- Job: ties the protective cage of an underwater vehicle to its frame, and keeps two frame plates apart.
- Datum: x outward from the vehicle's axis, y up from the lower cage ring, z sideways from the arm's mid-plane.
- Frame plates: inner faces at z = ±27, each with 6.6 mm holes at (266, 60) and (266, 78).
- Cage: two uprights, 42 wide and centred on x = 335, with inner faces at z = ±3. M5 screws cross both at x = 331, y = 103.5, 116.5, 166.5 and 179.5.
- Load: thrusters on the cage push up to 90 N sideways at the uprights.
- Sea water, and knocks on deck.
- 16 a year.

The two neighbours want different widths: 54 mm between the plates and 6 mm between the uprights. I make both in one piece, a block that runs out into a blade, so no further joint lies between plates and uprights. It is milled from both sides of a 6061 block.

The block is 26 × 36 mm and has two M6 threads in each face, 12 mm deep. The blade rises outward from it and fills the gap between the uprights. Its two pairs of M5 holes have their middles 63 mm apart, which keeps the uprights from rocking.

The blade is weakest sideways, where it leaves the block. There it is about 34 mm deep and 6 mm thick: 90 N × 78 mm on 204 mm³ gives 34 MPa, far below the yield of 6061.

The part in FreeCAD (millimetres):

```python
"""Cage arm. Spaces the frame plates (the cheeks), and reaches up between two uprights."""

import math
import FreeCAD as App
import Part
from FreeCAD import Vector

RING_GAP = 283
UPRIGHT_R = 335
UPRIGHT_W = 42
BLADE_T = 6                                     # the cage arm, between two uprights
UPRIGHT_X = UPRIGHT_R - 4
UPRIGHT_LOW = (103.5, 116.5)
UPRIGHT_HIGH = tuple(RING_GAP - y for y in UPRIGHT_LOW)
CHEEK_IN = 27
ARM_SCREWS = [(266, 60), (266, 78)]
THREAD_PITCH = {3: 0.5, 4: 0.7, 5: 0.8, 6: 1, 8: 1.25, 10: 1.5}
CLEAR = {3: 3.4, 4: 4.5, 5: 5.5, 6: 6.6, 8: 9}


def outline(points, z):
    """A face through (x, y) corners; a third figure rounds that corner."""
    corners = []
    for before, here, after in zip([points[-1], *points[:-1]], points, [*points[1:], points[0]]):
        p = Vector(here[0], here[1], z)
        a = (Vector(before[0], before[1], z) - p).normalize()
        b = (Vector(after[0], after[1], z) - p).normalize()
        half = math.acos(a.dot(b)) / 2
        reach = here[2] / math.tan(half)
        middle = (a + b).normalize() * (here[2] / math.sin(half) - here[2])
        corners.append([p + a * reach, p + middle, p + b * reach])
    edges = []
    for here, after in zip(corners, [*corners[1:], corners[0]]):
        edges.append(Part.Arc(*here).toShape())
        if (here[-1] - after[0]).Length > 1e-6:
            edges.append(Part.LineSegment(here[-1], after[0]).toShape())
    return Part.Face(Part.Wire(edges))


def plate(points, half):
    return outline(points, -half).extrude(Vector(0, 0, 2 * half))


def drilled(d, depth, at, way):
    return [Part.makeCylinder(d / 2, depth + 1, p - way, way) for p in at]


def tapped(d, depth, at, way):
    """A blind thread, drilled three pitches deeper."""
    core, deep = (d - THREAD_PITCH[d]) / 2, depth + 3 * THREAD_PITCH[d]
    tools = []
    for p in at:
        thread = Part.makeCylinder(d / 2, depth + 1, p - way, way)
        drill = Part.makeCylinder(core, deep, p, way)
        tip = Part.makeCone(core, 0, 0.6 * core, p + way * deep, way)
        tools.append(thread.fuse(drill).fuse(tip).removeSplitter())
    return tools


def level(points, z):
    return [Vector(x, y, z) for x, y in points]


UP = Vector(0, 0, 1)
DOWN = Vector(0, 0, -1)
ARM_BLOCK = (ARM_SCREWS[0][0] - 13, ARM_SCREWS[0][0] + 13, ARM_SCREWS[0][1] - 9, ARM_SCREWS[1][1] + 9)

x0, x1, y0, y1 = ARM_BLOCK
inner, outer = UPRIGHT_R - UPRIGHT_W / 2, UPRIGHT_R + UPRIGHT_W / 2

block = plate([(x0, y0, 4), (x1, y0, 4), (x1, y1, 4), (x0, y1, 4)], CHEEK_IN)
blade = plate([(x0, y0, 4), (x1, y0, 4), (inner + 8, UPRIGHT_LOW[0] - 12, 10), (outer - 14, UPRIGHT_LOW[0] - 12, 3), (outer - 14, UPRIGHT_HIGH[1] - 14, 9), (outer, UPRIGHT_HIGH[1] - 14, 3),
               (outer, UPRIGHT_HIGH[0] + 8, 3), (inner + 1, UPRIGHT_HIGH[0] + 8, 3), (inner + 1, UPRIGHT_LOW[1] + 18, 12), (x0 + 14, y1, 9), (x0, y1, 4)], BLADE_T / 2)
part = block.fuse(blade).removeSplitter()

holes = drilled(CLEAR[5], BLADE_T + 1, level([(UPRIGHT_X, y) for y in (*UPRIGHT_LOW, *UPRIGHT_HIGH)], BLADE_T / 2), DOWN)
holes += tapped(6, 12, level(ARM_SCREWS, CHEEK_IN), DOWN)
holes += tapped(6, 12, level(ARM_SCREWS, -CHEEK_IN), UP)

result = part.cut(holes)
Part.show(result)
```
